- Closes a float and links it to a valve: as the liquid falls, the float sinks and its lever pushes the valve open.
- Datum: the lever's pivot axis.
- Float cup: PP, 60 mm outside, 2 mm wall, centred 54 mm to one side. The joint must be watertight for good.
- Valve: a blunt tip 9 mm to the other side of the pivot, 2.5 mm above it. It needs up to 3.4 N upward.
- Pivot support: a pillar 20 mm across, its flat top 2 mm below the axis. Two pairs of upright pegs leave 4.4 mm for a pivot pin and 10.6 mm between the pairs for the lever. The pegs end 4 mm above the axis. Over the pivot, a 4 mm peg under the tank's floor ends 3.5 mm above the axis and keeps the pins from lifting out while the tank is on.
- The complete float weighs 80 g.
- Swing: about 11° each way, then a stop.
- Constantly wet with hypochlorous acid or 3% peroxide; it must lift out for cleaning.

Lid, lever and pivot pins move as one, so they are one moulding, with nothing to corrode or come loose. It is PP, like the cup, so the two can be welded on a hot plate. A rib under the lid, 2 mm thick and 3 mm high, meets the cup's rim and includes the stock that melts.

The lever gains 54 / 9 = 6, so the float's 0.78 N becomes 4.7 N at the valve, above the 3.4 N needed. Lid and lever are 2.5 mm thick. At the pivot 0.78 × 54 = 42 N mm acts on a 10 × 2.5 mm section, or 4 MPa, low for PP.

The 4 mm pins rest on the pillar's top between the pegs and lift straight out once the tank is off. Until then the tank's peg, 1 mm above the lever, keeps them in place. Their axis lies in the lid's underside, so the mould parts through them without slides. The lever's flat underside meets the pillar's edge at 11.3°, which is the stop.

The model, in FreeCAD:

```python
"""Float lid. With its arm, which rocks on two trunnions and lifts the valve with its end.

The origin is the float's centre, in the lid's underside; the pivot axis runs along y at x = 54, z = 0.
"""

import FreeCAD as App
import Part
from FreeCAD import Vector

SIDES = (-1, 1)
FLOAT_D = 60
FLOAT_WALL = 2
LID_T = 2.5
LID_RIB = 3
FLOAT_ARM, VALVE_ARM, ARM_W, TRUNNION_D, PILLAR_D = 54, 9, 10, 4, 20

reach = FLOAT_ARM + VALVE_ARM + 4
arm = Part.makeBox(reach, ARM_W, LID_T, Vector(0, -ARM_W / 2, 0))
arm = arm.makeFillet(2, [e for e in arm.Edges
                         if e.BoundBox.ZLength > LID_T / 2 and e.CenterOfMass.x > reach / 2])

lid = Part.makeCylinder(FLOAT_D / 2, LID_RIB + LID_T, Vector(0, 0, -LID_RIB))
# the rib that is welded to the cup
lid = lid.cut(Part.makeCylinder(FLOAT_D / 2 - FLOAT_WALL, LID_RIB, Vector(0, 0, -LID_RIB)))

trunnions = [
    Part.makeCylinder(TRUNNION_D / 2, (PILLAR_D - ARM_W) / 2,
                      Vector(FLOAT_ARM, s * ARM_W / 2, 0), Vector(0, s, 0))
    for s in SIDES
]

result = lid.multiFuse([arm] + trunnions).removeSplitter()
Part.show(result)
```
